The left aileron of a drone is moved by a servo inside the wing, reached from below. Design the housing that holds the servo, its connector and a cover.

Origin on the servo's output axis; x outboard, y forward, z up, square to the servo.

- Servo body: x −38.5 to −3, y −22.5 to 7.5, 10 mm thick about z 0. Lugs at x −21, y 11.5 and −26.5, upper faces at z 1, for 2.2 mm tapping screws from below.
- Cover: 74.5 × 50 mm, from x −62 to 12.5 and y −32.5 to 17.5, upper face at z −11.2. Tapping screws of 2.2 mm at x −58 and 8.5, y −28.5 and 13.5.
- Connector: 20 × 9 × 4 mm, lying along x through the inboard end at x −62, centred at y 4, z 1.
- Lower skin: 0.7 mm ASA, its inner face at about z −10, with an opening 0.4 mm larger than the cover all round.
- Upper skin: slopes down toward the rear; stay below z 4 behind y −29.
- Stall torque 0.9 N m.
- 120 a year, outdoors.

The servo must come out from below without disturbing the wing, so everything it needs is built into one box that stays bonded in the skin. Posts, screw holes and a connector seat at different heights make it a printed part, in PA12.

The walls are 1.5 mm thick and stand from z −11.2 to 6. A flange 3 mm wide surrounds them and follows the inside of the lower skin, to which it is bonded.

Two posts come down to z 1 and meet the servo's lugs. They are 38 mm apart, so 0.9 N m at stall puts about 24 N on each. Four round bosses, 5.6 mm across and 8 mm long, take the cover. All six screw holes are 1.7 mm, for the tapping screws to cut their own thread.

The inboard wall is thickened to 5 mm round the connector, which is bonded there, so the servo unplugs inside its bay. The rear of the box is cut down to z 4 under the sloping skin.

The part in CadQuery (millimetres):

```python
"""Wing servo frame left. It is drawn with x outboard and mirrored at the end, so in the result x runs inboard."""

import math
import cadquery as cq

BOND = 0.1  # bond line
SEAM = 0.08  # each skin ends this far from the chord plane
CHORD_AT = (0, 0.002, 0.008, 0.02, 0.04, 0.07, 0.11, 0.16, 0.22, 0.29, 0.36, 0.44, 0.52, 0.6, 0.68, 0.75, 0.82, 0.88, 0.93, 0.965, 0.99, 1)
CHORD_TURN = [math.acos(1 - 2 * f) for f in CHORD_AT]
EDGE = 1.6  # added to each half of an aerofoil, so that both skins fit into the trailing edge
BOOM_X = 600


def tan(angle):
    return math.tan(math.radians(angle))


class WING:
    """A tapered flying surface along its own x, with a control surface let into its trailing edge."""

    origin = BOOM_X
    nose = (452, 10)
    tail = (781, 1)
    foil = (0.135, 0.022)
    wall = 0.7
    flap = (998, 1624)
    flap_chord = 44


HINGE_BACK = 4.5
HORN_IN = 22
ROD_L = 50
SERVO_TILT = 4


class SERVO:  # 30 x 10 x 35.5 wing servo
    y = (-22.5, 7.5)
    lugs = ((-21, 11.5), (-21, -26.5))


class SERVO_PLUG:
    size = (20, 9, 4)
    y = 4
    z = 1


class BAY:
    x = (-62, 12.5)
    y = (-32.5, 17.5)
    wall = 1.5
    r = 3
    flange = 3
    floor = -11.2
    top = 6
    screws = [(x, y) for x in (-58, 8.5) for y in (-28.5, 13.5)]


FAR = 2100  # beyond everything


def edges(x):
    """Stations of the leading and the trailing edge."""
    return tuple(at + (x - WING.origin) * tan(sweep) for at, sweep in (WING.nose, WING.tail))


def block(xs, ys, zs):
    """A box between two values on each axis."""
    size = [abs(b - a) for a, b in (xs, ys, zs)]
    return cq.Workplane("XY").box(*size).translate(tuple(sum(pair) / 2 for pair in (xs, ys, zs)))


def about(middle, size):
    return middle - size / 2, middle + size / 2


def grown(pair, by):
    return pair[0] - by, pair[1] + by


def ordinate(f, chord, side):
    """How far the upper (1) or lower (-1) surface stands off the chord: NACA four-digit thickness on a camber line that peaks early."""
    thickness, camber = WING.foil
    half = 5 * thickness * (0.2969 * f**0.5 - 0.126 * f - 0.3516 * f**2 + 0.2843 * f**3 - 0.1036 * f**4)
    arch = 4 * f * (1 - f)
    return chord * (half + side * camber * arch * (1.4 - 0.8 * f)) + EDGE * arch**0.15


def lining(back, chord, side, inset):
    """The same, that far behind the nose, for the surface that lies inset within the aerofoil."""
    angles = map(math.radians, range(-90, 91, 3))
    return min(ordinate(min(max((back + inset * math.sin(a)) / chord, 0), 1), chord, side) - inset * math.cos(a) for a in angles)


def aerofoil(x, side, inset):
    nose, tail = edges(x)
    first, last = nose + inset, tail - 1.3 * inset  # the wall lies slanted at the trailing edge
    heights = [0, *(lining(inset + f * (last - first), tail - nose, side, inset) for f in CHORD_AT[1:-1]), 0]
    return [cq.Vector(x, -(first + f * (last - first)), side * max(z, SEAM)) for f, z in zip(CHORD_AT, heights)]


def outline(x, inset, upto):
    """A whole aerofoil at x, cut off square at that fraction of its chord."""
    count = sum(f <= upto for f in CHORD_AT)
    upper, lower = (aerofoil(x, side, inset)[:count] for side in (1, -1))
    points = [*upper[:0:-1], (upper[0] + lower[0]) * 0.5, *lower[1:]]
    turns = [*(-t for t in CHORD_TURN[count - 1:0:-1]), *CHORD_TURN[:count]]
    return cq.Wire.assembleEdges([cq.Edge.makeSpline(points, parameters=turns), cq.Edge.makeLine(points[-1], points[0])])


def hinge(x):
    """The point of the hinge line at x."""
    nose, tail = edges(sum(WING.flap) / 2)
    chord = tail - nose
    f = (chord - WING.flap_chord + HINGE_BACK) / chord
    z = (ordinate(f, chord, 1) - ordinate(f, chord, -1)) / 2
    return cq.Vector(x, -edges(x)[1] + WING.flap_chord - HINGE_BACK, z)


def servo_place():
    """Origin on the servo's output, x along it; the servo lies parallel to the lower skin."""
    return (
        cq.Location(hinge(sum(WING.flap) / 2 - HORN_IN))
        * cq.Location(cq.Vector(0, 0, 0), cq.Vector(0, 0, 1), -WING.tail[1])
        * cq.Location(cq.Vector(0, ROD_L, 0))
        * cq.Location(cq.Vector(0, 0, 0), cq.Vector(1, 0, 0), -SERVO_TILT)
    )


def servo_frame():
    """Bonded inside the lower skin by its flange; the servo and the cover are screwed to it from below, and the servo plugs into its end wall"""
    middle = sum(WING.flap) / 2
    room = cq.Solid.makeLoft([outline(x, WING.wall + BOND, 0.93) for x in (middle - 100, middle + 20)], True)
    room = room.moved(servo_place().inverse)

    flange = (
        block(grown(BAY.x, BAY.flange), grown(BAY.y, BAY.flange), (BAY.floor - 3, BAY.floor + 3))
        .edges("|Z").fillet(BAY.r + BAY.flange)
        .intersect(cq.Workplane(obj=room))
    )
    walls = block(BAY.x, BAY.y, (BAY.floor, BAY.top)).edges("|Z").fillet(BAY.r)
    inside = (
        block(grown(BAY.x, -BAY.wall), grown(BAY.y, -BAY.wall), (BAY.floor - 3, BAY.floor + 27))
        .edges("|Z").fillet(BAY.r - BAY.wall)
    )
    frame = flange.union(walls).cut(inside)

    screws = cq.Workplane("XY", origin=(0, 0, BAY.floor)).pushPoints(BAY.screws)
    frame = frame.union(screws.circle(5.6 / 2).extrude(8))
    frame = frame.cut(screws.circle(1.7 / 2).extrude(8))

    for (x, y), side, wall in zip(SERVO.lugs, SERVO.y[::-1], BAY.y[::-1]):
        frame = frame.union(block(about(x, 8), (side + math.copysign(0.3, y), wall), (1, BAY.top)))
        frame = frame.cut(cq.Workplane("XY", origin=(x, y, 1)).circle(1.7 / 2).extrude(BAY.top - 1))

    frame = frame.cut(block((-FAR, FAR), (-FAR, BAY.y[0] + 3.5), (BAY.top - 2, FAR)))  # the upper skin falls toward the hinge

    _, width, height = SERVO_PLUG.size
    socket = block(
        (BAY.x[0], BAY.x[0] + 5),
        about(SERVO_PLUG.y, width + 2 * BAY.wall),
        about(SERVO_PLUG.z, height + 2 * BAY.wall),
    )
    opening = block(
        (BAY.x[0] - BAY.flange, BAY.x[0] + 5),
        about(SERVO_PLUG.y, width + 2 * BOND),
        about(SERVO_PLUG.z, height + 2 * BOND),
    )
    return frame.union(socket).cut(opening)


piece = servo_frame()

result = piece.mirror("YZ")
```
